- Platform on a mobile robot's base that carries a removable module of about 63 kg.
- Datum: the base's middle; x forwards, y left.
- Below: four posts, 30 across, with M8 threads at (±250, ±118).
- Above: the module stands on two runners, 50 wide and 700 long, at y = ±197. M10 screws come down at (±330, ±190).
- Four rubber feet, 38 across, hang from the module at x = -185 and 145, y = ±125. They reach 20 below the runners and must touch nothing.
- Four cable sockets need 16.2 holes at y = 204, x = 180, 212, 244 and 276.
- A cover with a 770 x 460 opening surrounds the deck.
- Worst load: 780 N on one runner, from a push on the robot's top.
- Indoors. 100 a year.

The runners lie outside the posts, so the deck works as a short bracket at each one. Half of 780 N acts 64 mm beyond the post's edge and makes 25 N m. I count on 74 mm of width, as between the openings beside the post. In 5 mm steel it sees 81 MPa; in 3 mm it would see 225, almost the yield of S235.

A flat laser-cut plate is enough, 760 x 450, with 5 mm to the cover all round. The middle opening, 420 x 330, lets the module's feet hang through. Two end openings of 66 x 260 take out another 1.3 kg.

The M10 screws come from above, and a 5 mm plate gives them little thread. The four 12.5 mm holes therefore centre weld nuts underneath. The post holes are 9 mm, which leaves play for lining up.

CAD program (build123d, mm):

```python
"""Deck."""

from build123d import *

SIDES = (1, -1)  # left, right
CLEAR = {3: 3.4, 4: 4.5, 5: 5.5, 6: 6.6, 8: 9, 10: 11, 12: 13}  # clearance holes by thread
WELD_NUT_HOLE = {5: 7, 10: 12.5}  # for the centring collars of DIN 929


def grid(dx, dy, x=0, y=0):
    """The corners of a rectangle dx by dy about x, y."""
    return [(x + i * dx / 2, y + j * dy / 2) for j in SIDES for i in SIDES]


def row(count, pitch, x=0, y=0):
    """Evenly spaced points along X about x, y."""
    return [(x + (k - (count - 1) / 2) * pitch, y) for k in range(count)]


DECK_T = 5
DECK = (760, 450, 20)
DECK_WINDOWS = [(0, 420, 330), (317, 66, 260), (-317, 66, 260)]  # x, length, width
DECK_POSTS = grid(500, 236)
DECK_BOLTS = grid(660, 380)
LINK_AT = (228, 204)
LINK_PITCH = 32
LINK_HOLE_D = 16.2
LINKS = row(4, LINK_PITCH, *LINK_AT)  # stop loop, brake supply, data, charging
UP = (Align.CENTER, Align.CENTER, Align.MIN)
CUT = Mode.SUBTRACT


def rod(d, low, high, points=((0, 0),), plane=Plane.XY, mode=Mode.ADD):
    """Round bars, or with CUT holes, between two heights over a plane, in the piece being built."""
    with Locations(*[plane.location * Pos(x, y, low) for x, y in points]):
        Cylinder(d / 2, high - low, align=UP, mode=mode)


def holes(d, low, high, points=((0, 0),), plane=Plane.XY):
    rod(d, low, high, points, plane, CUT)


def slab(length, width, low, high, radius=0, points=((0, 0),), plane=Plane.XY, mode=Mode.ADD):
    """Rounded rectangular blocks, or with CUT pockets, between two heights over a plane."""
    with BuildSketch() as outline:
        with Locations(*points):
            RectangleRounded(length, width, radius) if radius else Rectangle(length, width)
    extrude(plane.offset(low) * outline.sketch, high - low, dir=plane.z_dir, mode=mode)


with BuildPart() as deck:
    slab(*DECK[:2], 0, DECK_T, DECK[2])
    for x, length, width in DECK_WINDOWS:
        slab(length, width, 0, DECK_T, DECK[2], [(x, 0)], mode=CUT)
    holes(CLEAR[8], 0, DECK_T, DECK_POSTS)
    holes(WELD_NUT_HOLE[10], 0, DECK_T, DECK_BOLTS)
    holes(LINK_HOLE_D, 0, DECK_T, LINKS)

result = deck.part
```
